A motor's brake has its leads at one end, but they must reach a plug beyond its turning armature. This part carries the plug's socket across. Distances run from the brake's front face toward the armature.
- Brake: a flat pad, 18 wide, 73 from the axis, from 0 to 33, with M4 threads at 15 and 27. The leads' outlet fills the pad's first 7 mm.
- Armature: turns from 36 to 44, radius 68. Its hub turns on to 53, radius 62.
- Socket: body 14 x 9, 8 high, centred at 54, with an M3 fixing screw at 45. The plug is pushed on toward the axis with about 30 N.
- The housing's bore has a radius of 85.
- Warm, dry, vibrating.
- Quantity: 1,000 a year.

The pad already stands 5 mm higher than the armature's rim, so a flat strip spans it without a bend. It is laser-cut from 1.9 mm S235, 51 x 18 mm, then drilled and tapped in a jig and zinc-plated.

The strip starts 8 mm from the brake's front, just past the lead outlet, and ends under the far edge of the socket. It overhangs the pad by 21 mm as far as the socket's centre. Pushing the plug on with 30 N gives 30 × 21 / 10.8 = 58 MPa and bends it about 0.04 mm, nothing against the 5 mm gap.

Two 4.5 mm holes take the M4 screws and keep the arm from turning. The socket's M3 screw goes into a thread in the strip itself, nearly four turns, so no nut hangs over the armature.

The part in build123d (millimetres):

```python
"""Brake lead arm.

Its x runs from the end beside the lead outlet toward the socket, and z = 0 lies on the brake's pad.
ARM_Z, ARM_SCREW_ZS and BRAKE_SOCKET_Z are measured from the motor's flange face, which lies 37 before the brake's front face."""

from build123d import *

CLEARANCE = {3: 3.4, 4: 4.5, 5: 5.5, 8: 9}
PAD_W = 18
ARM_Z, ARM_L, ARM_T, ARM_SCREW_ZS = 45, 51, 1.9, (52, 64)  # carries the leads over the armature, to their socket
BRAKE_SOCKET_Z = 91
SOCKET_EAR = 9
CUT = Mode.SUBTRACT

with BuildPart() as arm:
    with BuildSketch():
        RectangleRounded(ARM_L, PAD_W, 2, align=(Align.MIN, Align.CENTER))
        with Locations([(z - ARM_Z, 0) for z in ARM_SCREW_ZS]):
            Circle(CLEARANCE[4] / 2, mode=CUT)
        with Locations((BRAKE_SOCKET_Z - SOCKET_EAR - ARM_Z, 0)):
            Circle(3 / 2, mode=CUT)  # M3
    extrude(amount=ARM_T)

result = arm.part
```
